Needed: the link that ties each leg of a folding tripod to a collar at the foot of its column. It also stops the leg at full spread.

- The lower pivot, a 5 mm rivet, is the datum. The upper pivot, also 5 mm, is 178.7 mm away.
- At the lower end it stands in a 4.7 mm slot with a 1 mm washer on one side and a wave washer, pressed to 0.7 mm, on the other.
- At the upper end it stands between two bars 5 mm apart, with a 1 mm washer on each side.
- At full spread the line between the pivots rises outward at 29.6 degrees. The strut must then rest on the slot's floor, which rises at 20 degrees, 6.5 mm below the lower pivot measured square to the floor. Contact begins 7.5 mm out from the pivot.
- Load: 280 N pull.
- Damp rooms; bright finish.
- 60,000 a year.

Both pivots leave 3 mm for the strut, so it is blanked flat from 3 mm S235 steel, pierced in the same die, tumbled and chrome plated.

The stop decides its outline. The slot's floor lies 9.6 degrees flatter than the line between the pivots. The strut therefore leaves the lower pivot along the floor for 134 mm and turns up through an elbow of 28 mm radius to the upper pivot. It is 13 mm wide, which puts its lower edge the required 6.5 mm from the pivot and flat on the floor.

The elbow stands about 23 mm off the line of pull, so the strut also bends: 280 N x 23 mm on a 13 x 3 mm section, plus the direct pull, gives about 80 MPa.

The ends widen to 15.2 mm eyes. That leaves 5 mm of steel round each 5.2 mm hole, where the plain width would leave 3.9, less than the 1.5 thicknesses that a piercing die likes.

The part in FreeCAD (millimetres):

```python
"""Strut."""

from math import atan2, cos, degrees, radians, sin, tan

import FreeCAD as App
import Part
from FreeCAD import Vector

PLAY = 0.2
RIVET_D = 5
THIGH = 178
SHIN = 139
ANKLE = 69
LEG_SLOPE, SHIN_KINK, ANKLE_KINK = 44, 10, -5
STRUT_T = 3
STRUT_W = 13
STRUT_EYE = 15.2
HIP_R, STRUT_R, STRUT_Z = 40, 27, 70
STRUT_TIP, STRUT_TIP_SLOPE, ELBOW_R = 43, 72, 28
FOOT_H = 50


def polar(length, angle):
    return Vector(length * cos(radians(angle)), length * sin(radians(angle)), 0)


BAR_KNEE = Vector(THIGH, 0, 0)
BAR_HEEL = BAR_KNEE + polar(SHIN, SHIN_KINK)
BAR_ANKLE = BAR_HEEL + polar(ANKLE, ANKLE_KINK)
ANKLE_DROP = BAR_ANKLE.x * sin(radians(LEG_SLOPE)) - BAR_ANKLE.y * cos(radians(LEG_SLOPE))
HIP = Vector(HIP_R, FOOT_H + ANKLE_DROP, 0)
KNEE = HIP + polar(THIGH, -LEG_SLOPE)
STRUT_ROOT = Vector(STRUT_R, STRUT_Z, 0)
STRUT_ARM = KNEE - polar(STRUT_TIP, STRUT_TIP_SLOPE) - STRUT_ROOT
STRUT_SLOPE = degrees(atan2(STRUT_ARM.y, STRUT_ARM.x))
STRUT_ELBOW = Vector(STRUT_ARM.Length, 0, 0)
STRUT_BEND = STRUT_TIP_SLOPE - STRUT_SLOPE
STRUT_END = STRUT_ELBOW + polar(STRUT_TIP, STRUT_BEND)

# centre of the elbow's bend, and the half width across the tip
bend = STRUT_ELBOW + Vector(-ELBOW_R * tan(radians(STRUT_BEND / 2)), ELBOW_R, 0)
side = polar(STRUT_W / 2, STRUT_BEND - 90)
outer_r = ELBOW_R + STRUT_W / 2
inner_r = ELBOW_R - STRUT_W / 2
outer_start = Vector(bend.x, -STRUT_W / 2, 0)
outer_end = bend + polar(outer_r, STRUT_BEND - 90)
inner_start = bend + polar(inner_r, STRUT_BEND - 90)
inner_end = Vector(bend.x, STRUT_W / 2, 0)
eyes = [Vector(0, 0, 0), STRUT_END]

outline = Part.Wire([
    Part.makeLine(Vector(0, -STRUT_W / 2, 0), outer_start),
    Part.Arc(outer_start, bend + polar(outer_r, STRUT_BEND / 2 - 90), outer_end).toShape(),
    Part.makeLine(outer_end, STRUT_END + side),
    Part.makeLine(STRUT_END + side, STRUT_END - side),
    Part.makeLine(STRUT_END - side, inner_start),
    Part.Arc(inner_start, bend + polar(inner_r, STRUT_BEND / 2 - 90), inner_end).toShape(),
    Part.makeLine(inner_end, Vector(0, STRUT_W / 2, 0)),
    Part.makeLine(Vector(0, STRUT_W / 2, 0), Vector(0, -STRUT_W / 2, 0)),
])
outline.translate(Vector(0, 0, -STRUT_T / 2))
strut = Part.Face(outline).extrude(Vector(0, 0, STRUT_T))

strut = strut.multiFuse(
    [Part.makeCylinder(STRUT_EYE / 2, STRUT_T, eye - Vector(0, 0, STRUT_T / 2)) for eye in eyes]
)
for eye in eyes:
    strut = strut.cut(
        Part.makeCylinder((RIVET_D + PLAY) / 2, 2 * STRUT_T, eye - Vector(0, 0, STRUT_T))
    )

result = strut.removeSplitter()
Part.show(result)
```
